- Centre of a universal joint at the end of a driven leg. It holds two pin axes that cross at right angles in one plane.
- Datum: the crossing point.
- On one axis lies a hardened pin, 30 mm across and 120 mm long. On the other lie two stubs of the same diameter, 44 mm long, whose outer ends are 60 mm from the datum. All must sit without play.
- Each axis turns in a fork with 84 mm between its cheeks. A thrust washer, 50 mm across and 1.5 mm thick, runs at each cheek and needs a full face to bear on. Total end play: about 0.2 mm.
- The floor of each fork is 76 mm from its pin axis.
- Peak load is 30 kN along the leg, 15 kN on each pin end, acting about 51 mm from the datum, in both directions.
- 24 a year.

Fork, washers and play fix the width: 84 − 2 × 1.5 − 0.2 = 80.8 mm, the same both ways. A thickness of 52 mm backs the 50 mm washers fully and leaves 11 mm of steel above and below the pins. The corners are cut by 12 mm, which still leaves faces 57 mm wide.

The stubs are the hard case, with about 24 mm of seat each. A load of 15 kN acting 23 mm beyond the seat's middle gives about 140 MPa at its mouth, so S355 is enough and the block needs no hardening. The bores are 29.95 mm, a 0.05 mm press fit, with a 0.5 mm lead-in to start the pins straight.

It is milled all round. The two stub seats are bored in one line, because stubs out of line with each other would bind in the fork. Both axes are bored square to each other and to their faces, so that the washers bear evenly.

CAD program (OpenSCAD, mm):

```openscad
// Cross block.

$fn = 96;

LEAD_IN = 0.5;
FORK_GAP = 84;
PIN_D = 30;
PIN_PRESS = 0.05;
THRUST_T = 1.5;
CROSS_PLAY = 0.2;
CROSS_W = FORK_GAP - 2 * THRUST_T - CROSS_PLAY;
CROSS_T = 52;
CROSS_CORNER = 12;
eps = 0.01;

module cross_outline() {
    hull() {
        square([CROSS_W, CROSS_W - 2 * CROSS_CORNER], center = true);
        square([CROSS_W - 2 * CROSS_CORNER, CROSS_W], center = true);
    }
}

// A through bore along Z with a 45 degree lead-in at each end.
module pin_bore() {
    r = (PIN_D - PIN_PRESS) / 2;
    cylinder(r = r, h = CROSS_W + 2 * eps, center = true);
    for (end = [0, 1])
        mirror([0, 0, end])
            translate([0, 0, CROSS_W / 2 - LEAD_IN])
                cylinder(r1 = r, r2 = r + LEAD_IN + eps, h = LEAD_IN + eps);
}

difference() {
    linear_extrude(CROSS_T, center = true) cross_outline();
    for (k = [0, 1])
        rotate([0, 90, 90 * k]) pin_bore();
}
```
